The front of a toy drone's camera housing needs a dark, glassy-looking plate round its lens.

- The housing's front is flat over 19.4 x 12.9 mm, with rounded corners. Its wall is 1.4 mm thick and can be recessed to suit the plate.
- Seen from the front, the lens is 4.8 mm left of the middle, at mid-height. Its barrel is 3.6 mm across and ends 0.4 mm behind the housing's front.
- The lens sees 108°, and nothing may enter its view.
- The plate must not stand proud, where fingers would lift it.
- Fingers touch it whenever the camera is tilted. It carries no other load.
- Quantity: 100,000 a year.

A thin plate with one hole and no load is a job for film. Self-adhesive polycarbonate, die-cut, needs no mould and no separate glue, and it stands up to fingers.

At 0.3 mm thick it lies flush in a shallow recess and leaves 1.1 mm of the housing's wall behind it. It measures 19 x 12.6 mm. Its sides bow outward by 0.5 mm and its corners have a 1.4 mm radius, so it stays within the rounded flat.

The lens hole is 4.0 mm, 0.2 mm clear of the barrel all round. The film's front is 0.4 mm ahead of the lens, where a view of 54° to each side has spread by 0.4 x tan 54° = 0.55 mm. Rays that start within 1.4 mm of the lens's middle therefore pass the edge.

The part in FreeCAD (millimetres):

```python
"""Camera faceplate."""

import FreeCAD as App
import Part
from FreeCAD import Vector

SIDES = (1, -1)
FACEPLATE, FILM_T, LENS_X, LENS_D = (19, 12.6), 0.3, -4.8, 4.0


def faceplate_plan():
    """Barrel-shaped, with rounded corners."""
    x, z = FACEPLATE[0] / 2, FACEPLATE[1] / 2
    bulge, r = 0.5, 1.4

    # Radii and centres of the long top arc and the short right arc
    top_r = ((x - bulge) ** 2 + bulge ** 2) / (2 * bulge)
    side_r = ((z - bulge) ** 2 + bulge ** 2) / (2 * bulge)
    top_c, side_c = Vector(0, z - top_r, 0), Vector(x - side_r, 0, 0)

    # Centre of the corner round, tangent to both arcs from inside
    between = side_c - top_c
    d = between.Length
    along = between * (1 / d)
    across = Vector(along.y, -along.x, 0)
    a = ((top_r - r) ** 2 - (side_r - r) ** 2 + d ** 2) / (2 * d)
    h = ((top_r - r) ** 2 - a ** 2) ** 0.5
    centre = top_c + along * a + across * h

    # Ends and middle of the corner round
    to_top = (centre - top_c) * (r / (top_r - r))
    to_side = (centre - side_c) * (r / (side_r - r))
    to_mid = to_top + to_side
    top, side = centre + to_top, centre + to_side
    mid = centre + to_mid * (r / to_mid.Length)

    # Counterclockwise from the right arc, half the outline per side
    edges = []
    for s in SIDES:
        for points in (
            ((side.x, -side.y), (x, 0), (side.x, side.y)),
            ((side.x, side.y), (mid.x, mid.y), (top.x, top.y)),
            ((top.x, top.y), (0, z), (-top.x, top.y)),
            ((-top.x, top.y), (-mid.x, mid.y), (-side.x, side.y)),
        ):
            edges.append(Part.Arc(*[Vector(s * px, s * py, 0) for px, py in points]).toShape())
    return Part.Face(Part.Wire(edges))


film = faceplate_plan().extrude(Vector(0, 0, FILM_T))
film = film.cut(Part.makeCylinder(LENS_D / 2, FILM_T, Vector(LENS_X, 0, 0)))

result = film
Part.show(result)
```
